- The outer support of a robot arm's shoulder: it holds a bearing inside and an angle sensor outside.
- Datum: the shoulder's axis, on the cheek's inner face, seen from that side; y up.
- It stands against a yoke's end face, which reaches from y = -35.5 (a turning disc's top) to -26.5 and is 46 wide. The yoke has M3 threads at (±9, -31) and a Ø3 pin at (0, -31).
- Bearing 10 × 19 × 5, flush with the inner face; it must not move outward.
- Sensor: Ø31 flange on the outside, M2 screws at (±12.5, 0).
- The sensor's lead, with its 6 × 3 plug, has to pass inward above the yoke at x = 4.1, in a Ø8 bush.
- Load: 100 N across the axis, any direction.
- Visible, wiped clean. 50 a year.

The bearing's seat must be true to the pin and the screw holes, so I mill the cheek from 6061-T6 in two set-ups and paint it.

It is 8 thick: a seat of Ø18.98, 5 deep, and behind it a 3 mm lip with a Ø16 hole. The lip stops the bearing outward and lets the sensor see the shaft.

The head is R16. The sensor's M2 threads fit between seat and edge, with 2 mm of metal inside them and 2.5 outside. From there the sides widen to a foot 40 wide, inside the yoke's 46.

A level load of 100 N, 31 above the screws, makes 3.1 N m, or 172 N on each of two screws 18 apart. The pin's hole at (0, -31) sets the position, and the clamped screws hold the angle.

The foot ends at y = -35, 0.5 above the disc. If it reached down to -35.5, as the yoke does, paint or 0.1 too much length would make it stand on the disc and miss its pin. Under the screw holes, 2.3 mm of metal is left.

The lead's hole is at (4.1, -21). There it clears the sensor's flange by about 2 and the yoke's top by 1.5.

CAD program (build123d, mm):

```python
"""Far cheek. About the shoulder axis, its inner face on top."""

from build123d import *

DECK_Z = 750
J2_Z = 791
DISC_T = 4
DISC_Z = DECK_Z + 1.5
PIN_SLIP = 3.1
AXIS_H = J2_Z - DISC_Z - DISC_T
YOKE_BASE = 9
B6800 = (10, 19, 5)
FAR_T, FAR_R, FAR_FOOT, FAR_SCREW_X, ENCODER_SCREW_X = 8, 16, 40, 9, 12.5
FAR_GAP = 0.5  # keeps the foot off the disc, so that the pin sets the height
CLEARANCE = {2: 2.4, 2.5: 2.9, 3: 3.4, 4: 4.5, 5: 5.5, 6: 6.6, 10: 10.5}
SUB = Mode.SUBTRACT
DOWN = (Align.CENTER, Align.CENTER, Align.MAX)
Z = (0, 0, 1)
NZ = (0, 0, -1)


def on_z(points, z):
    return [(a, b, z) for a, b in points]


def shifted(points, at):
    return [(a + at[0], b + at[1]) for a, b in points]


def facing(points, out):
    """Places at the points, with their z along out."""
    return [Plane(origin=p, z_dir=out).location for p in points]


def bore(points, out, d, deep):
    with Locations(*facing(points, out)):
        Cylinder(d / 2, deep, align=DOWN, mode=SUB)


def polygon(points, plane=Plane.XY):
    return plane * Face(Wire.make_polygon(points))


def turned(profile, mode=Mode.ADD):
    """Revolves (diameter, z) about z."""
    revolve(polygon([(d / 2, z) for d, z in profile], Plane.XZ), Axis.Z, mode=mode)


FAR_SCREWS = [(s * FAR_SCREW_X, YOKE_BASE / 2) for s in (-1, 1)]


def far_outline():
    with BuildSketch(mode=Mode.PRIVATE) as s:
        Circle(FAR_R)
        Polygon((-FAR_FOOT / 2, FAR_GAP - AXIS_H), (FAR_FOOT / 2, FAR_GAP - AXIS_H), (FAR_R, 0), (-FAR_R, 0), align=None)
    return s.sketch.face()


ENCODER_SCREWS, ENCODER_LEAD = [(s * ENCODER_SCREW_X, 0) for s in (-1, 1)], (4.1, -21)
FAR_SEAT, FAR_LIP, CABLE_BUSH, FAR_PIN = B6800[1] - 0.02, 16, 8, (0, YOKE_BASE / 2 - AXIS_H)  # the encoder's 6 x 3 plug passes the bush

with BuildPart() as p:
    extrude(far_outline(), amount=FAR_T, dir=NZ)
    turned([(0, 0), (FAR_SEAT + 0.6, 0), (FAR_SEAT, -0.3), (FAR_SEAT, -B6800[2]), (FAR_LIP, -B6800[2]), (FAR_LIP, -FAR_T), (0, -FAR_T)], SUB)
    bore(on_z(shifted(FAR_SCREWS, (0, -AXIS_H)), 0), Z, CLEARANCE[3], FAR_T)
    bore(on_z(ENCODER_SCREWS, 0), Z, 2, FAR_T)
    bore([(*ENCODER_LEAD, 0)], Z, CABLE_BUSH, FAR_T)
    bore([(*FAR_PIN, 0)], Z, PIN_SLIP, FAR_T)

result = p.part
```
